The upper half of an incubator's inner chamber: the roof with the top half of both side walls. Cell cultures live under it at 37 °C and 90% humidity, and it is sterilised at 145 °C.

Datum in mm: x from the centre plane, y back from the cabinet's front face, z from the floor.

- Clear inside: 514 wide, with the ceiling at z = 913.
- The lower half meets it edge to edge at z = 608.
- The separate back has the same section, with inside corners of radius 35, and starts at y = 499.
- A push-on gasket grips the front edge at y = -6.
- A tube of 40 outside diameter passes the right wall at y = 300, z = 835, and is welded in.
- Each wall holds two welded shelf studs with feet 27 across, at z = 858, y = 43 and 463. Each takes about 80 N, 22 from the wall.
- Flat heaters are bonded outside.
- Wiped with ethanol; no crevices. 1,000 a year.

Humidity, ethanol and 145 °C rule out coatings, so the metal itself must resist them: 304L, which also stays sound beside welds. It is laser-cut and bent, then electropolished with the welded chamber.

One 1.5 mm sheet forms roof and both half walls. That puts the two lengthwise seams at mid-height on flat wall, where they can be ground flush, and none along the corners. The corners are rolled to 35 mm inside to meet the back, and a cloth reaches all of them.

The sheet runs from y = -6 to 499, where it butts against the back. Between the corners lie flats of 444 mm on the roof and 270 mm on each wall for the heaters. The port's hole is 40.2 mm, which leaves 0.1 mm all round the tube for the weld. The wall's strength round the studs is to be proved by a load test.

The model, in FreeCAD:

```python
"""Chamber roof."""

import math
import FreeCAD as App
import Part
from FreeCAD import Vector

T = 1.5
DOOR_BOTTOM = 232
DOOR_TOP = 984
MID = (DOOR_BOTTOM + DOOR_TOP) / 2
ROOM_W = 514
ROOM_H = 610
ROOM_D = 525
ROOM_R = 35
BACK_PAN = 20
MOUTH = -6
WALL_X, WALL_Z, ROOM_BACK = ROOM_W / 2 + T, ROOM_H / 2 + T, MOUTH + ROOM_D
PORT_Y = 300
PORT_Z = 835
PORT_D = 40


def arch(x, top, r):
    """Edges of one face of the sheet, from foot to foot, in the plane of the mouth."""
    def point(px, pz):
        return Vector(px, MOUTH, pz)

    s = r * (1 - math.sqrt(0.5))
    return [
        Part.makeLine(point(x, MID), point(x, top - r)),
        Part.Arc(point(x, top - r), point(x - s, top - s), point(x - r, top)).toShape(),
        Part.makeLine(point(x - r, top), point(r - x, top)),
        Part.Arc(point(r - x, top), point(s - x, top - s), point(-x, top - r)).toShape(),
        Part.makeLine(point(-x, top - r), point(-x, MID)),
    ]


outer = arch(WALL_X, MID + WALL_Z, ROOM_R + T)
inner = arch(WALL_X - T, MID + WALL_Z - T, ROOM_R)
feet = [
    Part.makeLine(Vector(side * WALL_X, MOUTH, MID), Vector(side * (WALL_X - T), MOUTH, MID))
    for side in (-1, 1)
]
section = Part.Face(Part.Wire(Part.sortEdges(outer + inner + feet)[0]))
half = section.extrude(Vector(0, ROOM_BACK - BACK_PAN - MOUTH, 0))

reach = 6
port = Part.makeCylinder((PORT_D + 0.2) / 2, 2 * reach, Vector(ROOM_W / 2 - reach, PORT_Y, PORT_Z), Vector(1, 0, 0))
half = half.cut(port)

result = half
Part.show(result)
```
